- Keeps spilled drinks from running into a robot's base where an upright glass and its column pass through the flat deck.
- Datum: front edge of the glass, on its mid-plane.
- Glass: 9.55 mm thick, running 753 mm back to the column. Column: 67 mm long, 66 mm wide, on the same mid-plane.
- The deck's opening leaves 2 mm all round both.
- Under the deck, 4 mm lower, lie the lips of the rubber channel that holds the glass, 21 mm wide in all and running 718 mm back from the datum.
- The deck is lowered over the top of the screen and lifted the same way for service. The seal travels with it and must not scratch the glass.
- No load but its own fit.
- 120 a year, no moulds.

Without a mould, a flat ring cut from sheet is the simplest seal, and in one piece it has no joint to leak. I use closed-cell EPDM sponge: it takes up no water and slides down the glass without marking it. The sheet comes self-adhesive and sticks to the deck's underside. A laser cuts it without tooling.

The opening is 1 mm smaller than glass and column all round, so the sponge hugs both and also centres the deck. The outer edge is 16 mm from them. Less the deck's 2 mm gap, that leaves a 14 mm band for the adhesive.

At 4 mm thick it fills the space between deck and channel. As far back as the lips run, they support it from below, so its edge cannot be pushed down there. Overall the ring is 852 mm long and 98 mm wide at the column.

The model, in CadQuery:

```python
"""Deck seal. Self-adhesive closed-cell EPDM sponge, in one ring.
x runs to the rear, and the datum, the front edge of the glass, is at x = -393; y = 0 is the glass's mid-plane, z = 0 the seal's underside."""

import cadquery as cq

SEAL_T = 4
SEAL_W = 16
SEAL_SQUEEZE = 1
GLASS_T = 4
GLASS_FRONT_X = -393
PANEL_T = 1.5
FILM_T = 0.3
BACK_T, BOND_T = 3, 0.25  # film and panel are laminated between the cover glass and a back glass, with three bond lines
CORE_T = FILM_T + PANEL_T + 3 * BOND_T
STACK_T = GLASS_T + CORE_T + BACK_T
COLUMN_X = 360
COLUMN_L = 67
COLUMN_W = 66


def mirrored(half):
    """A row of points on the right side, continued on the left."""
    return half + [(x, -y) for x, y in half[::-1]]


def screen_footprint(room, r):
    """Glass and column seen from above, with that room all round."""
    column, glass = COLUMN_W / 2 + room, STACK_T / 2 + room
    points = mirrored([(COLUMN_X + COLUMN_L + room, column), (COLUMN_X - room, column), (COLUMN_X - room, glass), (GLASS_FRONT_X - room, glass)])
    return cq.Sketch().polygon(points + points[:1]).vertices().fillet(r).reset()


opening = cq.Workplane("XY").placeSketch(screen_footprint(-SEAL_SQUEEZE, 0.5)).extrude(SEAL_T)
seal = cq.Workplane("XY").placeSketch(screen_footprint(SEAL_W, 5)).extrude(SEAL_T).cut(opening)

result = seal
```
